This is the middle shell of a servo motor; it centres the wound stator, takes its 40 Nm peak torque and passes its heat to the air. Measured from the front joint, the stator (132.09 mm across, steel, later potted in resin) lies from 21.5 to 93.5 mm, with a notch 3.04 mm wide and 2.2 mm deep in its back on the +x side, while end pieces with 6.5 mm long spigots of 129.94 mm in front and 131.94 mm at the rear, each with an O-ring of 1.5 mm cord, close the shell 127 mm apart, clamped by M5 screws at (±63, ±39) and clocked by 3 mm dowels at (56.5, 43.3) in front and (-56.5, 43.3) at the rear. It must stay within a 140 mm square, clear M10 screw heads at (±58.3, ±58.3), offer a flat for a 70 x 40 mm label on the +x side and stand IP54 conditions; 10,000 are needed a year.

The section can stay constant over 127 mm, so I extrude it in 6063-T6, which conducts heat well and needs no draft. The 6.6 mm screw channels come with the profile; 0.8 mm of play round each M5 screw absorbs its twist and width tolerance.

The corners are cut back for the M10 heads. The bore is 130 mm in front and 132 mm behind, and the step stops the stator. Round the stator the wall is 4 mm at the flats.

The 0.09 mm of grip fades as the aluminium warms, so it cannot be trusted with torque. Three reamed 2.98 mm holes in the +x wall take pins that enter the stator's notch, and the label covers them. At 40 Nm each pin carries 202 N. A groove 0.8 mm deep behind the stator fills with resin and becomes its rear stop. Both bore mouths have lead-ins for the O-rings.

The model, in build123d:

```python
"""Stator housing. z = 0 is the front joint, at the flange, and the body runs from there to z = -127.

STACK_FRONT_Z, RESIN_LOCK_Z and STATOR_PINS_Z count from the flange's front face, FLANGE_T ahead of z = 0.
"""

from math import radians, tan
from build123d import *

HALF = 70  # half the frame
TOP_FLAT, TOP_R = 44.3, 5  # half width of the top and bottom flats, and their edge radius
SIDE_FLAT = 28  # half height of the side flats
FLANK = 15  # lean of the flanks of the corner recesses
NOTCH_Y, NOTCH_R = 49.6, 2  # root of the corner recess
LOBE_Y, LOBE_LEAN, LOBE_R = 45, 10, 3  # the lobes that hold the tie screws
TIE_X = 63
TIE_Y = 39
TIE_CHANNEL = 6.6  # as extruded: 0.8 of play all round takes the profile's width tolerance and twist
DOWEL_X = 56.5
DOWEL_Y = 43.3
DOWEL_DRILL = 2.8
DOWEL_REAM = 2.98
DOWEL_DEPTH = 5.5
FRONT_DOWEL, REAR_DOWEL = (DOWEL_X, DOWEL_Y), (-DOWEL_X, DOWEL_Y)
FLANGE_T = 18
LEAD_IN = 0.6
HOUSING_L = 127
STATOR_D, FRONT_BORE_D = 132, 130  # the step between them stops the stator
RELIEF = (2, 0.3)  # width and depth of the undercut at that step
RESIN_LOCK_Z, RESIN_LOCK = -122, 0.8  # a groove as wide as the undercut; the potting fills it and stops the stator at the rear
STACK_FRONT_Z = -39.5
STATOR_PIN_L, STATOR_PINS_Z = 6, (-55, -80, -105)  # dowels through the +x wall, under the label; they also clock the stator
DOWN = (Align.CENTER, Align.CENTER, Align.MAX)


def four(x, y):
    return [(x, y), (-x, y), (-x, -y), (x, -y)]


def outline(corners):
    """A flat face through corners (x, y) or (x, y, radius)."""
    area = sum(a[0] * b[1] - b[0] * a[1] for a, b in zip(corners, [*corners[1:], corners[0]]))
    with BuildSketch() as flat:
        Polygon(*[c[:2] for c in corners[::1 if area > 0 else -1]], align=None)
        for x, y, *radius in corners:
            if radius and radius[0]:
                fillet(flat.vertices().sort_by_distance((x, y, 0))[0], radius[0])
    return flat.sketch


def section(corners):
    """A half section (radius, z), to be revolved about z."""
    return Plane.XZ * outline(corners)


def lean(length, angle):
    return length * tan(radians(angle))


def mirrored(quarter):
    """All corners of a shape that is symmetric both ways, from those of its first quarter."""
    half = [*quarter, *[(x, -y, r) for x, y, r in quarter[::-1]]]
    return [*half, *[(-x, y, r) for x, y, r in half[::-1]]]


def flank_x(y):
    return TOP_FLAT + lean(HALF - y, FLANK)


BODY = mirrored([(TOP_FLAT, HALF, TOP_R), (flank_x(NOTCH_Y), NOTCH_Y, NOTCH_R),
                 (HALF - lean(LOBE_Y - SIDE_FLAT, LOBE_LEAN), LOBE_Y, LOBE_R), (HALF, SIDE_FLAT, 0)])


def drilled(d, depth, tap=0, tap_depth=0):
    """A blind hole that goes down from z = 0 and ends in the drill's point; a thread is plain."""
    mouth = [(tap / 2, 0), (tap / 2, -tap_depth), (d / 2, -tap_depth)] if tap else [(d / 2, 0)]
    with BuildPart() as hole:
        revolve(section([(0, 0), *mouth, (d / 2, -depth), (0, -depth - lean(d / 2, 20))]), Axis.Z)
    return hole.part


step = STACK_FRONT_Z + FLANGE_T
with BuildPart() as housing:
    extrude(outline(BODY), amount=-HOUSING_L)
    revolve(section([(0, 0), (FRONT_BORE_D / 2 + LEAD_IN, 0), (FRONT_BORE_D / 2, -2 * LEAD_IN), (FRONT_BORE_D / 2, step),
                     (STATOR_D / 2 + RELIEF[1], step), (STATOR_D / 2 + RELIEF[1], step - RELIEF[0]), (STATOR_D / 2, step - RELIEF[0]),
                     (STATOR_D / 2, 2 * LEAD_IN - HOUSING_L), (STATOR_D / 2 + LEAD_IN, -HOUSING_L), (0, -HOUSING_L)]), Axis.Z, mode=Mode.SUBTRACT)
    with Locations((0, 0, RESIN_LOCK_Z + FLANGE_T)):
        Cylinder(STATOR_D / 2 + RESIN_LOCK, RELIEF[0], align=DOWN, mode=Mode.SUBTRACT)
    with Locations(*four(TIE_X, TIE_Y)):
        Hole(TIE_CHANNEL / 2)
    with Locations(*[Location((HALF, 0, z + FLANGE_T), (0, 90, 0)) for z in STATOR_PINS_Z]):
        Hole(DOWEL_REAM / 2, STATOR_PIN_L)
    with Locations(Location((*FRONT_DOWEL, 0)), Location((*REAR_DOWEL, -HOUSING_L), (180, 0, 0))):
        add(drilled(DOWEL_DRILL, DOWEL_DEPTH, DOWEL_REAM, DOWEL_DEPTH - 1), mode=Mode.SUBTRACT)

result = housing.part
```
